Satellite aerials weighing about 0.1 kg stand on an 8 mm aluminium tube with a 6 mm bore, roughly 100 mm above a drone's front hatch, and the tube needs a base. The hatch is 2.5 mm thick and offers four 3.4 mm holes, 17 mm ahead of, behind and to either side of the mast's axis, and a 6 mm hole on the axis through which two thin aerial leads rise into the tube. A nylon cable bush with a 5 mm bore lines that hole from below and reaches 3 mm into the foot. A cable grommet with a 14 mm flange sits 16 mm to one side of the axis and 18 mm behind it. Full thrust without cargo means 4.3 g, in rain and sun; we build 40 a year.

The load is small, even sideways 0.1 kg x 4.3 g x 100 mm = 0.4 N m, but the compass and aerials must stand upright and stay so. The tube is therefore bonded 26.5 mm deep, over three of its diameters, in a boss 14 mm across and 30 mm high. The bore is 8.1 mm, with a lead-in, and ends on a 3.5 mm floor with a 6 mm hole, in which the bush is bonded, so the leads pass straight from hatch to tube.

A round flange over the four screws would run under the grommet, whose edge comes within 17 mm of the axis. A cross doesn't: its two arms are 9 mm wide and 43 mm long and leave the diagonals free. They are 3 mm thick and blend into each other with 6 mm fillets.

Under a foot screwed down dry, rain would creep to the hatch's five holes and the electronics below. The foot is therefore bedded in a thin coat of sealant, round the middle hole and each screw, when it is screwed down. The screws get sealant under their heads too, or rain would run down them through the foot's own holes.

At 40 a year it is milled from 6061-T6 bar in one piece and anodised.

CAD program (CadQuery, mm):

```python
"""Mast foot."""

import cadquery as cq

CLEAR = {2.5: 2.9, 3: 3.4, 4: 4.5, 5: 5.5, 6: 6.6, 8: 8.4}
PLATE = 2.5
LEAD_IN = 0.5
BELLY_Z, GAP = 385, 60
FLOOR_Z = BELLY_Z + PLATE
DECK_Z = FLOOR_Z + GAP
TOP_Z = DECK_Z + PLATE
GASKET_GAP = 2
HATCH_T = PLATE
HATCH_Z = TOP_Z + GASKET_GAP
MAST_D, MAST_Z, FOOT_SCREW, FOOT_T, FOOT_BOSS = 8, (458, 534), 17, 3, (14, 30)
FOOT_Z = HATCH_Z + HATCH_T

# bedded on the hatch in a thin coat of sealant
plate = (
    cq.Workplane("XY")
    .slot2D(2 * FOOT_SCREW + 9, 9)
    .extrude(FOOT_T)
    .union(cq.Workplane("XY").slot2D(2 * FOOT_SCREW + 9, 9, angle=90).extrude(FOOT_T))
    .edges("|Z")
    .edges(cq.selectors.BoxSelector((-5, -5, -1), (5, 5, FOOT_T + 1)))
    .fillet(6)
    .faces(">Z")
    .workplane(origin=(0, 0, 0))
    .polarArray(FOOT_SCREW, 0, 360, 4)
    .hole(CLEAR[3])
)

foot = (
    plate.union(cq.Workplane("XY").circle(FOOT_BOSS[0] / 2).extrude(FOOT_BOSS[1]))
    .faces(">Z")
    .workplane(origin=(0, 0, 0))
    .hole(MAST_D + 0.1, FOOT_Z + FOOT_BOSS[1] - MAST_Z[0])
    .faces(">Z")
    .workplane(origin=(0, 0, 0))
    .hole(MAST_D - 2)
    .faces(">Z")
    .edges(cq.selectors.RadiusNthSelector(0))
    .chamfer(LEAD_IN)
)

result = foot
```
